Locks a hand-turned spindle at one of eight stations. Heights are from the spindle's axis, with the plunger down.

- Stations: slots 12.05 mm wide in a collar of 29 mm radius. They go right through its wall, to the spindle's surface at 20 mm.
- Guide: a 12 mm bore from 30 to 46. Above it a 17.5 mm bore runs up to a screwed cap, whose underside is at 96 and which has a 9 mm hole.
- Spring: 15.5 mm outside, 12.7 inside, 40 mm long when fitted. It pushes down from the cap.
- A lever's fork head screws on with M8, 12 mm deep, its lower face at 123.
- Lift: 10 mm, which must clear the collar. The plunger sets its own stops both ways.
- Up to 100 N m on the spindle; thousands of strokes.
- 50 a year.

One turned piece does the locking, the guiding and both stops. The nose is 11.96 mm across and reaches down to 21, so it stands 8 mm deep in the slot and clears the spindle by 1 mm. Lifted by 10 mm, it is 2 mm outside the collar.

At 100 N m the slot pushes with 100/0.025 = 4 kN, about 5 mm from the guide's mouth. That is 20 N m, or 119 MPa in bending. The sliding flank would wear if soft, so I use 42CrMo4, induction hardened and ground on the nose.

A collar of 16.5 mm rests on the guide's upper face at 46 and carries the spring. Above it an 11.5 mm shank runs inside the spring up to 86. Its step meets the cap after exactly 10 mm, so the spring is never crushed. An 8 mm stem passes the cap's hole and ends in the M8 thread. The whole piece is blackened last.

The part in FreeCAD (millimetres):

```python
"""Plunger. Its piston rests on the housing, and the step inside the spring meets the cap."""

import FreeCAD as App
import Part
from FreeCAD import Vector

BOSS_SEAT = 46
BOSS_TOP = 108
CAP_THREAD = 12
PLUNGER_D, PLUNGER_TIP, PLUNGER_LIFT, PISTON_H, STEM_TOP = 12, 21, 10, 10, 123


def stepped(z, *steps, edge=0.5):
    """Half section of a turned piece from z upward: steps of (diameter, length), with both ends chamfered."""
    start, line = z, []
    for d, length in steps:
        line += [(d / 2, z), (d / 2, z + length)]
        z += length
    line = [(line[0][0] - edge, start), (line[0][0], start + edge), *line[1:-1], (line[-1][0], z - edge), (line[-1][0] - edge, z)]
    points = [Vector(x, 0, h) for x, h in [(0, start), *line, (0, z), (0, start)]]
    return Part.Face(Part.makePolygon(points))


PISTON_TOP = BOSS_SEAT + PISTON_H
PLUNGER_SPRING = BOSS_TOP - CAP_THREAD - PISTON_TOP

stop = PLUNGER_SPRING - PLUNGER_LIFT
profile = stepped(PLUNGER_TIP, (PLUNGER_D - 0.04, BOSS_SEAT - PLUNGER_TIP), (16.5, PISTON_H), (11.5, stop), (8, STEM_TOP + 12 - PISTON_TOP - stop), edge=1)

result = profile.revolve(Vector(0, 0, 0), Vector(0, 0, 1), 360)
Part.show(result)
```
